Where the lead leaves an outdoor servo's case, we need something that keeps water out, spares the lead a sharp bend and takes a pull before the solder joints do.

The lead is flat: three cores of 1.6 mm side by side at 1.6 mm pitch. It passes through a notch in the bottom cover, 6.4 mm wide and 2.8 mm deep, open towards the joint, in a wall 1.3 mm thick. The aluminium case above closes the notch, and the case's rubber seal runs across it. Inside there is a recess 8.2 mm wide for whatever sits behind the wall. Outside, please stay within 7 mm of the wall. The lead may be glued in. 50,000 a year.

The neck fills the notch exactly, 6.4 x 2.8 mm and 1.3 mm long, so its flat top continues the cover's edge under the case seal.

A flange on each side of the wall, 7.8 x 4.2 mm and 0.8 mm thick, overlaps the notch by 0.7 mm all round. The inner one takes a pull on the lead and passes it to the case. Outside, a nose 4.5 mm long tapers from 7 x 3.1 to 6 x 2.8 mm and eases the lead's bend; in all the part stands out 5.3 mm.

The hole follows the lead: three 1.3 mm bores joined by a 0.5 mm slot. The 1.6 mm cores stretch it, so the rubber closes round each of them, and glue holds the lead.

The grommet is moulded in chloroprene rubber (CR), soft enough to slip into the notch together with the lead. The mould parts along the lead, and a side core forms the hole.

CR also stands the weather. Plain NBR would be as soft, but ozone cracks it where it is stretched, and the cores stretch the bores by 23%, out to the open end of the nose.

The part in FreeCAD (millimetres):

```python
"""Grommet of chloroprene rubber (CR), for the outdoors. Z runs out along the lead, from the outside of the case wall."""

import math

import FreeCAD as App
import Part
from FreeCAD import Vector

wall = 1.3
edge_r = 0.3
wire_d, neck_w, neck_t = 1.6, 6.4, 2.8
lead_grip, lead_web = 0.3, 0.5  # the lead is glued in the grommet and swells it; its flanges pass a pull to the case
flange_w, flange_t, flange_l = 7.8, 4.2, 0.8
nose_root, nose_tip, nose_l = (7, 3.1), (6, 2.8), 4.5


def rounded_rectangle(w, t, r, z):
    x, y = w / 2, t / 2
    k = r * (1 - math.sqrt(0.5))
    return Part.Wire([
        Part.makeLine(Vector(-x + r, -y, z), Vector(x - r, -y, z)),
        Part.Arc(Vector(x - r, -y, z), Vector(x - k, -y + k, z), Vector(x, -y + r, z)).toShape(),
        Part.makeLine(Vector(x, -y + r, z), Vector(x, y - r, z)),
        Part.Arc(Vector(x, y - r, z), Vector(x - k, y - k, z), Vector(x - r, y, z)).toShape(),
        Part.makeLine(Vector(x - r, y, z), Vector(-x + r, y, z)),
        Part.Arc(Vector(-x + r, y, z), Vector(-x + k, y - k, z), Vector(-x, y - r, z)).toShape(),
        Part.makeLine(Vector(-x, y - r, z), Vector(-x, -y + r, z)),
        Part.Arc(Vector(-x, -y + r, z), Vector(-x + k, -y + k, z), Vector(-x + r, -y, z)).toShape(),
    ])


def lead_slot(z):
    """The grommet's hole follows the three cores and the webs between them"""
    r = (wire_d - lead_grip) / 2
    h = lead_web / 2
    a = math.sqrt(r**2 - h**2)  # from a core's centre to where its web starts
    b = wire_d - a
    end = wire_d + r
    return Part.Face(Part.Wire([
        Part.Arc(Vector(-b, -h, z), Vector(-end, 0, z), Vector(-b, h, z)).toShape(),
        Part.makeLine(Vector(-b, h, z), Vector(-a, h, z)),
        Part.Arc(Vector(-a, h, z), Vector(0, r, z), Vector(a, h, z)).toShape(),
        Part.makeLine(Vector(a, h, z), Vector(b, h, z)),
        Part.Arc(Vector(b, h, z), Vector(end, 0, z), Vector(b, -h, z)).toShape(),
        Part.makeLine(Vector(b, -h, z), Vector(a, -h, z)),
        Part.Arc(Vector(a, -h, z), Vector(0, -r, z), Vector(-a, -h, z)).toShape(),
        Part.makeLine(Vector(-a, -h, z), Vector(-b, -h, z)),
    ]))


neck = Part.makeBox(neck_w, neck_t, wall, Vector(-neck_w / 2, -neck_t / 2, -wall))

outer_flange, inner_flange = [
    Part.Face(rounded_rectangle(flange_w, flange_t, 0.8, z)).extrude(Vector(0, 0, flange_l))
    for z in (0, -wall - flange_l)
]
top_edges = [e for e in outer_flange.Edges if e.CenterOfMass.z > flange_l - 0.01]
outer_flange = outer_flange.makeFillet(edge_r, top_edges)

nose = Part.makeLoft([
    rounded_rectangle(*size, 0.4, z)
    for z, size in ((flange_l, nose_root), (flange_l + nose_l, nose_tip))
], True)

grommet = neck.multiFuse([outer_flange, inner_flange, nose]).removeSplitter()
grommet = grommet.cut(lead_slot(-2 * nose_l).extrude(Vector(0, 0, 4 * nose_l)))

result = grommet.removeSplitter()
Part.show(result)
```
